Each side of a robot's forearm has a belt drive under a long cover, and this part seals that cover to IP54 against coolant mist. Measure from the wrist axis, with x running back along the forearm. The cover's rim has a round front end of 49.3 mm radius and straight sides to x = 251.6 mm; its wall is about 4 mm thick. Eleven M4 screws hold it: eight at x = 45, 106, 170 and 232 mm, 44 mm above and below the axis, and three on a 44.5 mm radius at 98°, 180° and 262°. Behind the joint, a motor recess reaches 43 mm above and below the axis, from x = 131 to 163 mm on one side of the forearm and from 194 to 226 mm on the other. The gap closes to 0.8 mm; 800 pieces a year are needed.

Both sides share the same cover edge and screws, and only the recess moves, so one outline can serve both if it clears both recesses. The opening is therefore 43.5 mm either side of the axis all along, just outside the 43 mm recess. The outer edge at 49 mm stays within the cover, which leaves a band 5.5 mm wide.

That band is too narrow for the screws, whose 4.5 mm holes reach in to 41.75 mm. Each hole gets its own 2 mm rim, which bulges inward; along the sides, these bulges lie clear of both motor recesses. Outside the holes at least 2.25 mm of rubber remains.

NBR resists coolant, and 1 mm sheet is squeezed by a fifth in the gap. The loop is symmetrical above and below the axis, so it can't be fitted the wrong way up. Laser cutting follows the scalloped edge without a die.

The model, in FreeCAD:

```python
"""Forearm gasket."""

import math
import FreeCAD as App
import Part
from FreeCAD import Vector


def polar(radius, angle):
    return radius * math.cos(math.radians(angle)), radius * math.sin(math.radians(angle))


# Clearance hole diameter for each screw size
METRIC = {3: 3.4, 4: 4.5, 5: 5.5, 6: 6.6, 8: 9, 10: 11, 16: 18}
GASKET_CUT = 1
FORK_R = 50.5
COVER_END = 252
COVER_PITCH_R = 44.5
COVER_BOLTS = (4, [polar(COVER_PITCH_R, a) for a in (98, 180, 262)] + [(x, i * 44) for x in (45, 106, 170, 232) for i in (-1, 1)])


def loop(r, end, corner):
    """A face with a half round of radius r about the origin and a square end with rounded corners."""
    x, y = end - corner, r - corner
    d = corner * math.sqrt(0.5)
    edges = [
        Part.LineSegment(Vector(0, -r, 0), Vector(x, -r, 0)),
        Part.Arc(Vector(x, -r, 0), Vector(x + d, -y - d, 0), Vector(end, -y, 0)),
        Part.LineSegment(Vector(end, -y, 0), Vector(end, y, 0)),
        Part.Arc(Vector(end, y, 0), Vector(x + d, y + d, 0), Vector(x, r, 0)),
        Part.LineSegment(Vector(x, r, 0), Vector(0, r, 0)),
        Part.Arc(Vector(0, r, 0), Vector(-r, 0, 0), Vector(0, -r, 0)),
    ]
    return Part.Face(Part.Wire([edge.toShape() for edge in edges]))


def discs(d, spots):
    return [Part.makeCylinder(d / 2, GASKET_CUT, Vector(u, v, 0)) for u, v in spots]


def gasket(shape, opening, bolts):
    """Flat rubber under a cover; it keeps a rim round each screw."""
    size, spots = bolts
    thickness = Vector(0, 0, GASKET_CUT)
    window = opening.extrude(thickness).cut(discs(METRIC[size] + 4, spots))
    sheet = shape.extrude(thickness).cut(window)
    return sheet.cut(discs(METRIC[size], spots)).removeSplitter()


result = gasket(loop(FORK_R - 1.5, COVER_END - 1, 2), loop(FORK_R - 7, COVER_END - 6, 6), COVER_BOLTS)
Part.show(result)
```
